In a two-nozzle print head, a small servo raises and lowers one hot end by 2 mm either way from its middle height. This link turns the servo's rotation into that motion. Take the servo's axis as datum with the hot end at middle height, x to the right.

On the shaft is a round brass cam, 10 mm across and 2 mm off centre, pointing right at middle height and turning 90° up or down. The hot end's holder has M3 threads at x = −2.3 and 4.7, z = −42, on a flat face. A return spring, 5.4 mm outside with 0.6 wire, stands on the link at x = 1 and is 10 mm long below a roof at z = 19. When lowered, the holder rests on its own ledge and the cam must not press on it. There is room from x = −23 to 12.5. If the hot end jams, the servo can push with 0.3 N m. 200 a year.

All the features lie in one plane, so a flat plate does the job: 3 mm stainless 304, laser-cut, with the cam's slot milled afterwards for a smooth running face. Stainless wears slowly under the cam and needs no coating.

The slot is 10.2 high for the 10 mm cam. It lifts by its upper face, and the 0.2 of play lets the cam go free once the holder sits on its ledge. The cam's centre moves 2 mm sideways as it turns; the slot allows 3.

With the holder on its ledge and the cam fully down, the play is 0.1 above the cam and 0.1 below. The M3 screws leave the plate 0.2 of shift either way in their 3.4 holes, so its height must be set at assembly: stop the cam 18° short of fully down, where it stands 0.1 higher, let the spring press the slot's upper face on to it with the holder on its ledge, and tighten the screws. These are only 7 apart, so the plate can also lean, by up to 0.4 / 7 x 42 = 2.4 sideways at the slot, which has just 0.5 to spare at each end. Hold it upright while tightening, then turn the cam from fully down to fully up: if it meets an end of the slot, loosen the screws and set the plate again.

If the hot end jams at middle height, the cam pushes with 0.3 N m / 2 mm = 150 N on the strip above the slot. That strip is 3.9 high over a 13.2 mm gap, so stress is 150 x 13.2 / 4 / 7.6 = 65 MPa. The push grows towards the ends of the turn; at 60° it is 300 N and 130 MPa, still below this steel's yield. Past about 70° a hard jam could bend the strip, which I accept.

The plate is 20 wide at the slot and narrows to 15.4 towards its two screw holes. A tang 2.8 wide on top keeps the spring in place.

The model, in build123d:

```python
"""Lift yoke, with the hot end at middle height. The servo's axis lies at x = SERVO_X, z = FEED_Z, not at the origin."""

import math
from functools import cache
from build123d import *

LIFT = 2
FEED_Z = 128
YOKE_T = 3
LIFT_PEG = (6.5, 2.5)
YOKE_TOP = 137
SERVO_X = 5.5
HOLDER_Z = 80
LINK_HOLES = [(3.2, 86), (10.2, 86)]
CLEAR = {2: 2.4, 3: 3.4, 4: 4.5, 5: 5.5, 6: 6.6}
CUT = Mode.SUBTRACT


def facing(y):
    """Sketch plane (x, z), facing the front."""
    return Plane.XZ.offset(-y)


def polygon(corners, mode=Mode.ADD):
    """A closed outline through (x, y) or (x, y, corner radius)."""
    points, marks = [Vector(c[0], c[1]) for c in corners], []
    for k, (p, corner) in enumerate(zip(points, corners)):
        if len(corner) > 2 and corner[2]:
            back, on = (points[k - 1] - p).normalized(), (points[(k + 1) % len(points)] - p).normalized()
            half = math.acos(back.dot(on)) / 2
            reach, sag = corner[2] / math.tan(half), corner[2] / math.sin(half) - corner[2]
            marks.append((p + back * reach, p + (back + on).normalized() * sag, p + on * reach))
        else:
            marks.append((p,))
    edges = [Edge.make_three_point_arc(*m) for m in marks if len(m) == 3]
    edges += [Edge.make_line(a[-1], b[0]) for a, b in zip(marks, marks[1:] + marks[:1]) if (a[-1] - b[0]).length > 1e-6]
    face = Face(Wire(edges))
    add(face if face.normal_at().Z > 0 else -face, mode=mode)


def rect(x0, x1, y0, y1, r=0, mode=Mode.ADD):
    polygon([(x0, y0, r), (x1, y0, r), (x1, y1, r), (x0, y1, r)], mode)


def bosses(plane, spots, d, height, mode=Mode.ADD):
    """Cylinders that stand on the plane."""
    with Locations(plane), Locations(*spots):
        Cylinder(d / 2, abs(height), align=(Align.CENTER, Align.CENTER, Align.MIN if height > 0 else Align.MAX), mode=mode)


def holes(plane, spots, d, depth):
    """Holes that sink from the plane, against its normal."""
    bosses(plane, spots, d, -depth, CUT)


def slots(plane, spots, length, d, depth, angle=0):
    with BuildSketch(plane) as section:
        with Locations(*spots):
            SlotCenterToCenter(length, d, rotation=angle)
    extrude(section.sketch, amount=-depth, mode=CUT)


@cache
def make_lift_yoke():  # the eccentric lifts it by the slot's upper face, and lets go of it on the ledge
    with BuildPart() as p:
        with BuildSketch(facing(4)):
            polygon([(-1, HOLDER_Z + 1, 2), (14.4, HOLDER_Z + 1, 2), (14.4, FEED_Z - 14, 5), (16.5, FEED_Z - 10, 5), (16.5, YOKE_TOP, 5),
                     (-3.5, YOKE_TOP, 5), (-3.5, FEED_Z - 10, 5), (-1, FEED_Z - 14, 5)])
            rect(LIFT_PEG[0] - 1.4, LIFT_PEG[0] + 1.4, YOKE_TOP - 1, YOKE_TOP + 3, 0.5)  # tang for the spring
        extrude(amount=YOKE_T)
        slots(facing(4), [(SERVO_X + LIFT / 2, FEED_Z)], LIFT + 1, 10.2, -YOKE_T)
        holes(facing(4), LINK_HOLES, CLEAR[3], -YOKE_T)
    return p.part


result = make_lift_yoke()
```
